- Two of these levers, side by side, turn a tractor's front hitch when its cylinder moves.
- Datum: axis of the hitch shaft, a tube of 60 mm outside diameter.
- Cylinder pin: 25 mm, turned to 24.8 mm for play, 165 mm above that axis and 9 mm toward the nose.
- The cylinder's eye is 30 mm wide and sits between the levers, which stand 32 mm apart.
- The pin must not turn: an M6 screw through its head lies 19.5 mm from the pin's axis.
- The cylinder pushes with up to 40 kN, shared by both levers, and swings them through 35°.
- Exposed to mud and washing.
- 200 a year.

Each lever takes 20 kN. Just above the shaft the force acts on 135 mm, so the bending moment is 2.7 kN m. The plate is 93 mm wide there and 12 mm thick, which gives 156 MPa in S355. On the pin, 20 kN over 25 × 12 mm is 67 MPa.

The outline is the band round two circles, 50 mm in radius at the shaft and 29 mm at the pin. It widens toward the shaft, as the bending does, and has no inner corner to start a crack. The pin's hole keeps 16.5 mm of steel to the outer edge.

The shaft's hole is 60.4 mm, so the lever slides on and is welded. The keeper's hole lies toward the shaft, where the plate is widest. Laser cutting gives the outline and the shaft's hole; the pin's and the keeper's holes are drilled in a jig.

The part in build123d (millimetres):

```python
"""Hitch crank, drawn at its place in the tractor's side view: the nose points to -x, z is the height above the ground,
and the hitch shaft's axis runs along y at x = -985, z = 300. The plate is centred on y = 0; the tractor's two sit at y = -174 and -130."""

import math
from build123d import *

EAR = 12
SHAFT_D = 60
PIN_D = 25
KEEPER_R = 19.5
HITCH = (-985, 300)
HITCH_CRANK = (-994, 465)
CUT = Mode.SUBTRACT


def wrap(circles):
    """The outline that a band takes round circles (u, v, r), given anticlockwise."""
    marks = []
    for (x0, y0, r0), (x1, y1, r1) in zip(circles, circles[1:] + circles[:1]):
        marks.append(math.atan2(y1 - y0, x1 - x0) - math.acos((r0 - r1) / math.hypot(x1 - x0, y1 - y0)))
    on = lambda c, a: (c[0] + c[2] * math.cos(a), c[1] + c[2] * math.sin(a))
    edges = []
    for k, circle in enumerate(circles):
        start, end = marks[k - 1], marks[k]
        edges.append(Edge.make_three_point_arc(on(circle, start), on(circle, start + (end - start) % math.tau / 2), on(circle, end)))
        edges.append(Edge.make_line(on(circle, end), on(circles[(k + 1) % len(circles)], end)))
    add(Face(Wire(edges)))


def holes(d, points, mode=CUT):
    with Locations(*points):
        Circle(d / 2, mode=mode)


def pin_hole(at, way):
    """The hole of a pin, and beside it the tapped one of its keeper screw."""
    holes(PIN_D, [at])
    holes(6, [(at[0] + KEEPER_R * way[0], at[1] + KEEPER_R * way[1])])


with BuildPart() as crank:
    with BuildSketch(Plane.XZ):
        wrap([(*HITCH, 50), (*HITCH_CRANK, 29)])
        holes(SHAFT_D + 0.4, [HITCH])
        pin_hole(HITCH_CRANK, (0, -1))
    extrude(amount=EAR / 2, both=True)

result = crank.part
```
